For road transport the casing bed of a drilling rig, up to 3 t, is chained down at a lug on each side. The lug stands out level from a flat, upright steel side plate. A shackle with a pin of up to 38 mm has to pass through it, and its bow needs 50 mm between the pin's axis and the side plate. Take a chain pull of 25 kN in any direction, also straight down. We build 16 a year, for outdoor use.

Because the chain may pull down across the lug, bending at the root matters more than tearing at the eye. I cut it from 30 mm S355 plate and weld it on by a root that is much wider than its tip.

The eye is 40 mm, centred 55 from the root, which gives the shackle its room. The root is 240 wide. The shackle's pin stands upright in the level lug, so under a pull straight down the bow can't fold down: it stands out, and the chain pulls at its end, about 150 beyond the eye with a 38 mm pin. That makes 25,000 x (55 + 150) / (240 x 30² / 6) = 142 MPa at the root. Across the eye it is worse, for the lug is 158 wide there and the hole takes 40 of that: 25,000 x 150 / (118 x 30² / 6) = 212 MPa. S355 of this thickness yields at 345 MPa. A 20 mm plate would see 320 MPa at the root and 477 MPa across the eye, and would bend there. The jaw of such a shackle, about 57 wide, takes the 30 mm; the smallest shackle that does has a 22 mm pin and a jaw of about 31.

The tip is 90 wide before its corners are rounded by 40, so that the shackle can swing round it. It leaves 25 mm of steel beyond the eye. A pull straight out shears two strips there: 25,000 / (2 x 25 x 30) = 17 MPa.

The model, in FreeCAD:

```python
"""Lashing lug."""

import FreeCAD as App
import Part
from FreeCAD import Vector

PIN_HOLE = 40
LUG_T = 30  # under a pull straight down the shackle stands out and bends the lug across its eye
LUG_R = 45
LASHING_LUG = (55, 240)


def lug(reach, base):
    corners = [
        Vector(-reach, -base / 2, 0),
        Vector(LUG_R, -LUG_R, 0),
        Vector(LUG_R, LUG_R, 0),
        Vector(-reach, base / 2, 0),
    ]
    outline = Part.Face(Part.makePolygon(corners + corners[:1]))
    piece = outline.extrude(Vector(0, 0, LUG_T))
    # the two upright edges at the eye end
    rounded = [
        e for e in piece.Edges
        if abs(e.CenterOfMass.x - LUG_R) < 0.001 and abs(e.CenterOfMass.z - LUG_T / 2) < 0.001
    ]
    piece = piece.makeFillet(40, rounded)
    return piece.cut(Part.makeCylinder(PIN_HOLE / 2, LUG_T))


result = lug(*LASHING_LUG)
Part.show(result)
```
